Outer half of a free-turning track wheel on a classroom robot; 6,000 are needed a year. Measure outward from the track's inner edge; the track is 46 mm wide and must cover the wheel.

- Inner half: ends at 26 mm in a 12 mm hub, with a socket 9.2 mm across at its mouth and 5.2 mm deep. The two are joined by hand press, without glue.
- Fixed brass sleeve: 7 mm across, ending at 35.3 mm. A 9 mm washer there keeps the wheel on, under an M4 cap screw with a 7 mm head, 4 mm high.
- Links: rest at radius 23.3 mm. Horns between 36.8 and 38.6 mm reach in to radius 19.8 mm; the track must not drift outward.
- Load on the whole wheel: 36 N at 23 mm. The inner half's bearing is centred at 6 mm.
- It runs dry at about 200 rpm, and its face is on show.

Two thirds of the wheel's load lands here, since it acts nearer to this bearing: 36 x 17 / 26 = 24 N. On a journal 6 mm long that is 24 / (7 x 6) = 0.6 MPa. Acetal runs dry on brass at that pressure, and moulding gives the dished face directly.

The journal ends at 35 mm, 0.3 mm short of the washer. A well 9.6 mm across lets the washer and screw head sink behind the face.

The spigot is 9.4 mm across, 0.2 mm over the socket, and 5 mm long, so the shoulders meet at 26 mm. Its bore is wider than the journal's and stays clear of the sleeve.

The rim, 2.5 mm wide at radius 23.3 mm, carries the links' outer ends and stops at 44.3 mm, inside the track. Behind it a step starts at 39.2 mm, 0.6 mm beyond the horns' widest part, and blocks outward drift. Six shallow marks decorate the face.

CAD program (CadQuery, mm):

```python
"""Idler dish."""

import cadquery as cq

ROOT_R = 23.3
WHEEL_WALL = 1.8
ROOT_FILLET = 0.7
IDLER_R, IDLER_FACE, IDLER_RIM_T, IDLER_DISH = ROOT_R, 44.3, 2.5, 40.5
IDLER_WELL_R, IDLER_LAND_R, IDLER_MARKS, IDLER_MARK_R, IDLER_MARK_D = 4.8, 8.5, 6, 6.7, 1.2
GUIDE_FROM = 39.2
IDLER_JOINT = 26
IDLER_TO = 35
IDLER_HUB_R = 6
SPIGOT_D = 9.4
SPIGOT_L = 5
JOURNAL_L = 6
IDLER_PLAY = 0.2
SPIGOT_TAPER = 0.05
SLEEVE_D = 7


def half_section(points):
    """A closed (radius, height) outline, to be revolved about Z. A third figure rounds that corner."""
    outline = [p[:2] for p in points]
    section = cq.Sketch().polygon(outline + outline[:1])
    for r, z, radius in (p for p in points if len(p) > 2):
        section = section.reset().vertices(cq.selectors.NearestToPointSelector((r, z, 0))).fillet(radius)
    return section.reset()


def make_idler_dish():
    """The idler's outer half. Its spigot is pressed into the inner half. A collar on the sleeve's inner end and the washer on its outer end keep both halves captive."""
    bore, spigot, start = (SLEEVE_D + IDLER_PLAY) / 2, SPIGOT_D / 2, IDLER_JOINT - SPIGOT_L
    rim, back, well = IDLER_R - WHEEL_WALL, IDLER_FACE - IDLER_RIM_T, IDLER_WELL_R + WHEEL_WALL
    section = half_section([(bore + 0.14, start), (spigot - 0.4, start), (spigot - SPIGOT_TAPER, start + 0.3), (spigot, IDLER_JOINT), (IDLER_HUB_R - 0.3, IDLER_JOINT),
                            (IDLER_HUB_R - 0.15, IDLER_TO - WHEEL_WALL), (well - 0.1, IDLER_TO - 1), (well, IDLER_DISH - WHEEL_WALL, ROOT_FILLET),
                            (IDLER_LAND_R, IDLER_DISH - WHEEL_WALL), (rim - 1.5, back - 0.5, ROOT_FILLET), (rim - 1.4, GUIDE_FROM), (rim - 0.2, GUIDE_FROM),
                            (rim - 0.1, back, ROOT_FILLET), (IDLER_R, back), (IDLER_R, IDLER_FACE, 0.5), (rim, IDLER_FACE), (rim - 0.2, IDLER_FACE - 1, 0.5),
                            (IDLER_LAND_R, IDLER_DISH), (IDLER_WELL_R + 0.1, IDLER_DISH), (IDLER_WELL_R, IDLER_TO, 0.25), (bore, IDLER_TO), (bore + 0.06, IDLER_TO - JOURNAL_L)])
    dish = cq.Workplane("XZ").placeSketch(section).revolve(360, (0, 0, 0), (0, 1, 0))
    marks = (
        cq.Workplane("XY")
        .workplane(offset=IDLER_DISH)
        .polarArray(IDLER_MARK_R, 0, 360, IDLER_MARKS)
        .circle(IDLER_MARK_D / 2)
        .extrude(-0.6)
    )
    return dish.cut(marks)


result = make_idler_dish()
```
